- Top floor of a robot's torso: carries the neck, its servo and both shoulder drives.
- Datum: neck axis x = y = 0, underside z = 0, front −y.
- Frame below: M3 at (±45, ±15).
- Neck housing: 33 across, passes through; its flange rests at z = 6, with four M3 on a 42 circle, at 45° to the axes.
- Neck servo: shaft down at (0, −32), case x −7 to 23, 13 wide; lugs rest at z = 6, holes at x = −10 and 26. It comes in from the front.
- Shoulder servos: axis at z = 25, lugs against x = ±39.5, case 13 high, from y = −7 to 23 on the +x side, holes at y = −10 and 26; the other side is turned by 180°. Laid in from above.
- Shoulder brackets: on z = 6, M3 at x = ±54 and ±64, y = ±24.5; each needs locating.
- Arms: hubs 40 across turn about the shoulder axis from x = ±70 outward; the head of each hub's stop screw, x = ±67 to ±70, swings down to z = 5.75.
- Leads of these three servos: down at (37, −32) and (−26, −32), laid in from the front.
- Loads: 23 N sideways at each arm, 125 below z = 6; 100 N down, 56 from the neck axis.
- Warm air must rise past the back. Shells leave 155 across. 50 a year.

Seats face three ways on one floor, and only fifty are needed, so the deck is printed in ABS, flat, with the saddles standing up.

The floor is 138 × 78 × 6 mm. The neck's inserts keep 2.35 mm of material to the central bore. A pull on an arm puts 23 × 125 = 2.9 N·m on its bracket, or about 95 N on each of the two most loaded inserts.

The neck servo's slot is open to the front, and each saddle is open at the top, so the servos go in with their leads on. The servo holes lie too near the cases for inserts: an M2.5 insert would leave less than 1 mm of wall. They are 2 mm pilots for thread-forming screws.

A 12 mm wide key beside each saddle locates the bracket against its servo. A bay 80 mm wide at the back lets warm air rise, and two front notches take the servo leads.

The model, in CadQuery:

```python
"""Shoulder deck."""

import cadquery as cq

SHOULDER_Z = 287
GAP = 0.3
CLEAR = {2: 2.4, 2.5: 2.9, 3: 3.4, 4: 4.5}  # ISO 273 clearance holes
TAPPING_PILOT = 2
FAR = 120  # runs out of any shell
MINI_X = (-7, 23)
MINI_W = 13
MINI_LUG_Z = (-8, -6)
MINI_HOLES = [(-10, 0), (26, 0)]  # mini servo pattern, 36 apart
ARM_HUB_D = 40
FRAME_TOP = 262
TAB_SCREWS = [(x, y) for x in (-45, 45) for y in (-15, 15)]
DECK_HALF, DECK_T, DECK_CORNER = (69, 39), 6, 8
DECK_NOTCHES, DECK_NOTCH_W = [(37, -32), (-26, -32)], 10  # servo leads are laid in from the front
DECK_VENT = (40, 28)  # half width and front edge of the bay through which warm air rises to the upper vents
NECK_MODULE, NECK_TEETH = 1, 32
NECK_CENTRES = NECK_MODULE * NECK_TEETH
NECK_HOUSING_D = 33
NECK_FLANGE_PCD = 42
SHOULDER_SERVO_X = 47.5  # face of the servo's case
SADDLE_X, SADDLE_T, SADDLE_POST, SADDLE_KEY = SHOULDER_SERVO_X + MINI_LUG_Z[0], 6.5, 7, (54, 6)  # the deck's seat for a shoulder servo; its key locates the bracket
BRACKET_X = 62
BRACKET_WALL = 4
BRACKET_FLOOR = 4
BRACKET_SCREWS = [(x, y) for x in (54, 64) for y in (-24.5, 24.5)]


def both(spots):
    """Each spot and its mirror image across x = 0."""
    return [(side * x, y) for x, y in spots for side in (1, -1)]


def shifted(spots, by):
    return [(u + by[0], v + by[1]) for u, v in spots]


BRACKET_SPOTS = both(BRACKET_SCREWS)
NECK_SERVO_SPOTS = shifted(MINI_HOLES, (0, -NECK_CENTRES))

axis_z = SHOULDER_Z - FRAME_TOP

deck = (
    cq.Workplane("XY")
    .box(2 * DECK_HALF[0], 2 * DECK_HALF[1], DECK_T, centered=(True, True, False))
    .edges("|Z")
    .fillet(DECK_CORNER / 2)
    .moveTo(0, 0)
    .circle((NECK_HOUSING_D + GAP) / 2)
    .cutBlind(DECK_T)
    # the neck servo slides in from the front
    .moveTo(sum(MINI_X) / 2, -NECK_CENTRES + MINI_W / 2 + GAP - FAR / 2)
    .rect(MINI_X[1] - MINI_X[0] + 2 * GAP, FAR)
    .cutBlind(DECK_T)
    .pushPoints(shifted(DECK_NOTCHES, (0, -DECK_NOTCH_W / 2)))
    .slot2D(2 * DECK_NOTCH_W, DECK_NOTCH_W, 90)
    .cutBlind(DECK_T)
)

# the arms' stop screws swing through these
stop_window = (
    cq.Workplane("XY")
    .box(2 * (DECK_HALF[0] - BRACKET_X - BRACKET_WALL), ARM_HUB_D / 2, DECK_T, centered=(True, True, False))
    .edges("|Z")
    .fillet(2)
)
for x, y in both([(DECK_HALF[0], 0)]):
    deck = deck.cut(stop_window.translate((x, y, 0)))

vent = (
    cq.Workplane("XY", origin=(0, DECK_VENT[1], 0))
    .box(2 * DECK_VENT[0], FAR - DECK_VENT[1], DECK_T, centered=(True, False, False))
    .edges("|Z")
    .fillet(DECK_CORNER)
)
deck = deck.cut(vent)

# a saddle for each shoulder servo, which is laid in from above
saddle_top = axis_z + MINI_W / 2 - 1.5
seat_z = axis_z - MINI_W / 2 - GAP
saddle = (
    cq.Workplane("YZ", origin=(SADDLE_X - SADDLE_T, 0, 0))
    .polyline([
        (MINI_X[0] - SADDLE_POST, DECK_T),
        (MINI_X[1] + SADDLE_POST, DECK_T),
        (MINI_X[1] + SADDLE_POST, saddle_top),
        (MINI_X[1] + GAP, saddle_top),
        (MINI_X[1] + GAP, seat_z),
        (MINI_X[0] - GAP, seat_z),
        (MINI_X[0] - GAP, saddle_top),
        (MINI_X[0] - SADDLE_POST, saddle_top),
    ])
    .close()
    .extrude(SADDLE_T)
    .pushPoints([(y, axis_z) for y, _ in MINI_HOLES])
    .circle(TAPPING_PILOT / 2)
    .cutBlind(SADDLE_T)
)
key = (
    cq.Workplane("XY", origin=(SADDLE_X, 0, DECK_T))
    .box(SADDLE_KEY[0] - SADDLE_X, 2 * SADDLE_KEY[1], BRACKET_FLOOR - 1, centered=(False, True, False))
    .edges("|Z and >X")
    .chamfer(1)
)
saddle = saddle.union(key)
deck = deck.union(saddle).union(saddle.rotate((0, 0, 0), (0, 0, 1), 180))

result = (
    deck.pushPoints(TAB_SCREWS)
    .circle(CLEAR[3] / 2)
    .cutBlind(DECK_T)
    .polarArray(NECK_FLANGE_PCD / 2, 45, 360, 4)
    .circle((3 + 1) / 2)
    .cutBlind(DECK_T)
    .pushPoints(BRACKET_SPOTS)
    .circle((3 + 1) / 2)
    .cutBlind(DECK_T)
    .pushPoints(NECK_SERVO_SPOTS)
    .circle(TAPPING_PILOT / 2)
    .cutBlind(DECK_T)
)
```
